- Keeps dust and leaves out of a cabinet's ventilated power bay; one at the air inlet, one at the outlet.
- It lies in an opening 424 mm wide at the bottom, 610 at the top and 263 high, with 12 mm radii in the lower corners.
- The opening is 25 mm deep. A grille with 117 slots of 40 x 9 mm, held by four screws, closes the outside; the mat hangs on hook tape on the grille's inner face. At the back is a wall with four 116 mm fan holes.
- Air: up to 1,200 m³/h.
- Staff pull it out by hand, wash it and put it back.
- Outdoors, damp, -10 to 45 °C.
- 200 a year plus spares, so it has to be cheap.

Open-cell foam can be washed, bends for fitting and costs little. A steel-rule die cuts the whole outline in one stroke, and the same die serves for spares.

The mat is 10 mm thick in the 25 mm opening. The hook tape keeps it against the grille, where it covers every slot, so the inlet fans do not draw it onto their holes. The 15 mm left behind it lets air spread between the fan holes and the mat. Over the mat's whole 0.13 m² the full flow would average 2.6 m/s, but the slots open only 0.040 m² of its outer face. There the air passes at about 8.3 m/s, no slower than through the fan holes, and slows only as it spreads within the foam. The inlet mat therefore clogs behind the slots first.

It is 418 wide at the bottom, 598 at the top and 257 high. That leaves 3 mm at top and bottom and a few more at the sloping sides, so it goes in without folding. All corners have 12 mm radii: they match the lower corners of the opening and do not tear when pulled.

The part in build123d (millimetres):

```python
"""Filter mat."""

import math
from build123d import *

SKIN_LOW = 425
VENT_TOP_Y = 345
VENT_LOW_Y = 238
VENT_LOW = 140
VENT_LAP = 20
MAT_T = 10
DECK_T = 10
DECK_LOW = SKIN_LOW - DECK_T


def outline(points, plane=Plane.XY):
    """A face through corners (u, v), or (u, v, radius)."""
    if sum(a[0] * b[1] - a[1] * b[0] for a, b in zip(points, [*points[1:], points[0]])) < 0:
        points = points[::-1]
    face = Face(Wire.make_polygon([(p[0], p[1], 0) for p in points]))
    for radius in sorted({p[2] for p in points if len(p) > 2}):
        corners = [p[:2] for p in points if p[2:] == (radius,)]
        face = face.fillet_2d(radius, [v for v in face.vertices() if any(math.dist((v.X, v.Y), c) < 1e-6 for c in corners)])
    return plane * face


def both_sides(half):
    """An outline from its right half."""
    return [*half, *((-p[0], *p[1:]) for p in half[::-1])]


VENT_OPENING = [(VENT_LOW_Y - VENT_LAP - 6, VENT_LOW + 12, 12), (VENT_TOP_Y - 2 * VENT_LAP, DECK_LOW)]
MAT = both_sides([(VENT_OPENING[0][0] - 3, VENT_OPENING[0][1] + 3, 12), (VENT_OPENING[1][0] - 6, DECK_LOW - 3, 12)])

with BuildPart() as mat:
    extrude(outline(MAT), MAT_T)

result = mat.part
```
